Halved citrus fruit is pressed, cut face down, over this part, which must open the fruit, let the juice through and hold back pulp and pips. It lies loose in a round funnel: from the funnel's axis and the top of its ledge, the ledge is flat from radius 51 to 54 mm and rounds off inward to a bore of radius 47.7 mm, the wall outside it starts at radius 56 mm, and two opposite knobs reach in to radius 54.6 mm, starting about 3 mm up, to keep the part from lifting with a stuck peel. At its lowest the pressing cup's hollow is flat 41 mm up, out to radius 12 mm, and slopes to radius 48.5 mm at 10 mm, and at least 4 mm must remain for peel. The force reaches 6 kN through the fruit, juice is acid, the part is washed many times a day, and 30,000 a year are wanted.

Acid juice and daily washing call for 304 stainless steel, and a drawn sheet 1.2 mm thick suits the volume. Its strength under 6 kN through fruit is still to be tested.

The cone rises in steps to a flat crown 36 mm above the ledge, which leaves at least 4.6 mm for the peel. The steps also serve the tooling. Each row of 3 mm holes lies on the crown or a shallow tread, so all of them are punched straight down after drawing.

Around the foot runs a gutter with eighteen 4 mm holes at radius 49 mm. They reach inward past the ledge, so the gutter drains into the funnel.

The rim turns up in a small lip that centres the part. At 111.2 mm across it catches 1 mm under each knob. Two shallow notches, cut in to radius 53.1 mm, let it pass the knobs, and a twist then locks it.

CAD program (FreeCAD, mm):

```python
"""Strainer. Z = 0 is the underside of the funnel's ledge, 0.8 mm below the ledge's top."""

import math

import FreeCAD as App
import Part
from FreeCAD import Vector

RING_H = 49
FUNNEL_T = 0.8
STRAINER_T, STRAINER_R, STRAINER_BEND, NOTCH_R, NOTCH_DEPTH, NOTCH_TURN = 1.2, 55.6, 2.5, 25, 2.5, 65
STRAINER_WALL = [(0, 35.5), (11, 35.5), (15.5, 28), (21.5, 26), (26, 18.5), (32, 16.5),
                 (48, FUNNEL_T), (53, FUNNEL_T), (57, 2.8)]  # underside before trimming: it stands on the funnel's ledge, and its lip centres it
STRAINER_HOLES = [(0, 1, 3), (6, 6, 3), (18.5, 6, 3), (29, 12, 3), (49, 18, 4)]  # radius, count, size; the last row empties the gutter


def left(direction):
    """Unit normal to the left of a direction."""
    return Vector(-direction.z, 0, direction.x).normalize()


def pressing(line, thickness, bend):
    """Sheet laid on a line with rounded corners and turned about Z."""
    points = [Vector(x, 0, z) for x, z in line]
    under, over = [], []  # start, middle and end of each bend's arc
    for before, corner, after in zip(points, points[1:], points[2:]):
        u, v = (corner - before).normalize(), (after - corner).normalize()
        side = math.copysign(1, v.cross(u).y)
        setback = bend * math.tan(u.getAngle(v) / 2)
        start, end = corner - u * setback, corner + v * setback
        centre = start + left(u) * (side * bend)
        middle = centre + (corner - centre).normalize() * bend
        arc = (start, middle, end)
        under.append(arc)
        over.append([centre + (p - centre) * (1 - side * thickness / bend) for p in arc])

    first = points[0] + left(points[1] - points[0]) * thickness
    last = points[-1] + left(points[-1] - points[-2]) * thickness

    profile = []
    at = points[0]
    for start, middle, end in under:
        profile += [Part.LineSegment(at, start), Part.Arc(start, middle, end)]
        at = end
    profile += [Part.LineSegment(at, points[-1]), Part.LineSegment(points[-1], last)]
    at = last
    for start, middle, end in reversed(over):
        profile += [Part.LineSegment(at, end), Part.Arc(end, middle, start)]
        at = start
    profile += [Part.LineSegment(at, first), Part.LineSegment(first, points[0])]
    face = Part.Face(Part.Wire([curve.toShape() for curve in profile]))
    return face.revolve(Vector(0, 0, 0), Vector(0, 0, 1), 360)


def posts(radius, turn, count, r):
    """Cylinders evenly spaced on a circle about Z, the first at the angle turn."""
    angles = [math.radians(turn + 360 * i / count) for i in range(count)]
    return [Part.makeCylinder(r, RING_H, Vector(radius * math.cos(a), radius * math.sin(a), 0)) for a in angles]


blank = Part.makeCylinder(STRAINER_R, RING_H)
strainer = pressing(STRAINER_WALL, STRAINER_T, STRAINER_BEND).common(blank)
for radius, count, d in STRAINER_HOLES:
    strainer = strainer.cut(posts(radius, 0, count, d / 2))
strainer = strainer.cut(  # notches that pass the funnel's knobs
    posts(STRAINER_R - NOTCH_DEPTH + NOTCH_R, NOTCH_TURN, 2, NOTCH_R)
)

result = strainer.removeSplitter()
Part.show(result)
```
